A floor robot scans the room with a spinning laser head. This fixed cover keeps furniture off the head. Heights are from the floor, radii from the head's axis.

- The head has a radius of 31.8 mm and its top is at 94.5 mm. Nothing may touch it.
- The beam leaves at 84.5 mm and needs 4 mm clear above and below. No more than 30 degrees of the circle may be hidden.
- The cover rises through a round hole of radius 38.2 mm in the robot's deck, whose underside is at 70.5 mm.
- The deck has three bosses with 1.7 mm pilot holes, open downward, at radius 43 mm: straight ahead and 120 degrees to each side.
- Top no higher than 105 mm.
- A low shelf may stop the whole robot here, with 40 N sideways.
- Visible, indoors; 60,000 a year.

The cover must stop a 40 N shove yet leave the beam almost free. I mould it in PC-ABS, which is tough.

An 11 mm slot, from 79 to 90 mm, centres on the beam. Three posts 4.6 mm wide hide about 8 degrees each. They deepen from 2.3 mm at the top to 3.8 mm at the foot. If they share the load, each carries 13.3 N; over half the slot's height that is 73 N mm, or 18 MPa at the thin end. Corners of 1.5 mm radius ease the slot's ends. The posts clear the head by 1.3 mm.

The foot ring's inner radius at the slot is 36 mm, and the cap above is only 35.4 mm. The mould halves can therefore meet along a cone through the slot, and no slides are needed.

Three ears, 2 mm thick, bear on the deck's underside, so screws from below leave the top clean. The top is at 98.5 mm.

The model, in build123d:

```python
"""Turret cap. Round its own axis. The foot ring is wider than the cap, so the slot needs no slides."""

import math
from build123d import *

WALL = 2
DRAFT = 0.6
SMALL_CLEAR = 2.5
DECK_Z = 70.5
TURRET_R, TURRET_FOOT_R, TURRET_TOP, TURRET_SLOT = 35.4, 36, 98.5, (79, 90)
TURRET_POSTS = (-30, 90, 210)
CAP_EARS, CAP_EAR_R = (0, 120, 240), 43


def toward(point, length, angle):
    return point[0] + length * math.cos(math.radians(angle)), point[1] + length * math.sin(math.radians(angle))


def bearing(radius, angle, centre=(0, 0)):
    """A place by its angle from straight ahead, positive to the robot's left."""
    return toward(centre, radius, angle - 90)


ADD, CUT, KEEP = Mode.ADD, Mode.SUBTRACT, Mode.INTERSECT


def rect(x0, x1, y0, y1, radius=0):
    with BuildSketch() as sketch:
        with Locations(((x0 + x1) / 2, (y0 + y1) / 2)):
            RectangleRounded(abs(x1 - x0), abs(y1 - y0), radius) if radius else Rectangle(abs(x1 - x0), abs(y1 - y0))
    return sketch.sketch


def discs(d, *places):
    with BuildSketch() as sketch:
        with Locations(*(places or [(0, 0)])):
            Circle(d / 2)
    return sketch.sketch


def polygon(*corners):
    """A third number at a corner is its radius."""
    points = [c[:2] for c in corners]
    clockwise = sum(a[0] * b[1] - a[1] * b[0] for a, b in zip(points, points[1:] + points[:1])) < 0
    with BuildSketch() as sketch:
        Polygon(*(points[::-1] if clockwise else points), align=None)
        for corner in (c for c in corners if len(c) > 2):
            fillet(sketch.vertices().sort_by_distance((*corner[:2], 0))[0], corner[2])
    return sketch.sketch


def prisms(outlines, start, end, draft=None, plane=Plane.XY):
    """Outlines extruded from start to end, narrowing toward end by the draft. Sides up to 3 high go without."""
    draft = (DRAFT if abs(end - start) > 3 else 0) if draft is None else draft
    way, base, solids = plane.z_dir * (end - start), plane.offset(start), []
    for outline in outlines if isinstance(outlines, list) else [outlines]:
        for face in outline.faces():
            solid = Solid.extrude(face.moved(base.location), way)
            if draft:
                sides = [f for f in solid.faces() if abs(f.normal_at().dot(plane.z_dir)) < 0.5]
                solid = solid.draft(sides, Plane(base.origin, z_dir=way), draft)
            solids.append(solid)
    return solids


def pad(outlines, start, end, draft=None, plane=Plane.XY, mode=ADD):
    add(prisms(outlines, start, end, draft, plane), mode=mode)


def holes(d, places, start, end, plane=Plane.XY):
    pad(discs(d, *places), start, end, 0, plane, CUT)


def turned(*corners, mode=ADD, at=(0, 0)):
    """A profile of (radius, z) corners, revolved about the upright axis through at."""
    section = polygon(*corners).moved(Plane(origin=(*at, 0), x_dir=(1, 0, 0), z_dir=(0, -1, 0)).location)
    revolve(section, Axis((*at, 0), (0, 0, 1)), mode=mode)


def placed(outline, at=(0, 0), angle=0):
    return outline.moved(Location((*at, 0), (0, 0, angle)))


def facing(angle, z=0):
    """Outlines across and up, extruded outward from the cap's axis at that bearing."""
    return Plane(origin=(0, 0, z), x_dir=(*toward((0, 0), 1, angle), 0), z_dir=(*bearing(1, angle), 0))


def turret_posts():
    """Deep toward the rotor, and carried down inside the foot ring. The slots between them have round corners."""
    low, high, half, corner = *TURRET_SLOT, 2.3, 1.5
    sectors = lambda side: [placed(rect(-side, side, -45, -25), angle=a) for a in TURRET_POSTS]
    with BuildPart() as posts:
        turned((TURRET_R - 2.1, DECK_Z - WALL), (TURRET_FOOT_R + 0.8, DECK_Z - WALL), (TURRET_FOOT_R + 0.8, low - 1), (TURRET_FOOT_R, low), (TURRET_R, high), (TURRET_R - 2.3, high))
        pad(sectors(half), high, DECK_Z - WALL, mode=KEEP)
    with BuildPart() as buttresses:
        turned((TURRET_R - 0.5, low), (TURRET_R + 1.6, low), (TURRET_R - 0.1, high), (TURRET_R - 0.5, high))
        pad(sectors(half - 0.15), low, high, mode=KEEP)
    with BuildPart() as corners:
        for z, way, radii in ((low, 1, (TURRET_FOOT_R + 0.1, TURRET_R + 1.3)), (high, -1, (TURRET_R - WALL + 0.1, TURRET_R - 0.15))):
            reach = half - 0.2 + corner
            flare = rect(-reach, reach, z, z + way * corner) - discs(2 * corner, *((s * reach, z + way * corner) for s in (1, -1)))
            add([solid & prisms(discs(2 * radii[1]) - discs(2 * radii[0]), low - 1, high + 1, 0)[0] for a in TURRET_POSTS for solid in prisms(flare, 25, 45, 0, facing(a))])
    return [posts.part, buttresses.part, corners.part]


low, high = TURRET_SLOT
ears = [bearing(CAP_EAR_R, a) for a in CAP_EARS]
with BuildPart() as cap:
    turned((TURRET_R - WALL, high), (TURRET_R, high), (TURRET_R - 0.2, TURRET_TOP, 2.4),
           (32.2, TURRET_TOP), (31.6, TURRET_TOP - 0.5), (0, TURRET_TOP - 0.3),
           (0, TURRET_TOP - 2.3), (TURRET_R - WALL - 0.1, TURRET_TOP - 2.3, 0.8))
    turned((TURRET_FOOT_R + 0.15, DECK_Z - WALL), (TURRET_FOOT_R + 1.75, DECK_Z - WALL), (TURRET_FOOT_R + 1.6, low), (TURRET_FOOT_R, low))
    add(turret_posts())
    pad([placed(rect(-5.5, 5.5, -CAP_EAR_R - 4, -TURRET_R - 1, 1), angle=a) for a in CAP_EARS], DECK_Z - WALL, DECK_Z)
    holes(SMALL_CLEAR, ears, DECK_Z - WALL, DECK_Z)

result = cap.part
```
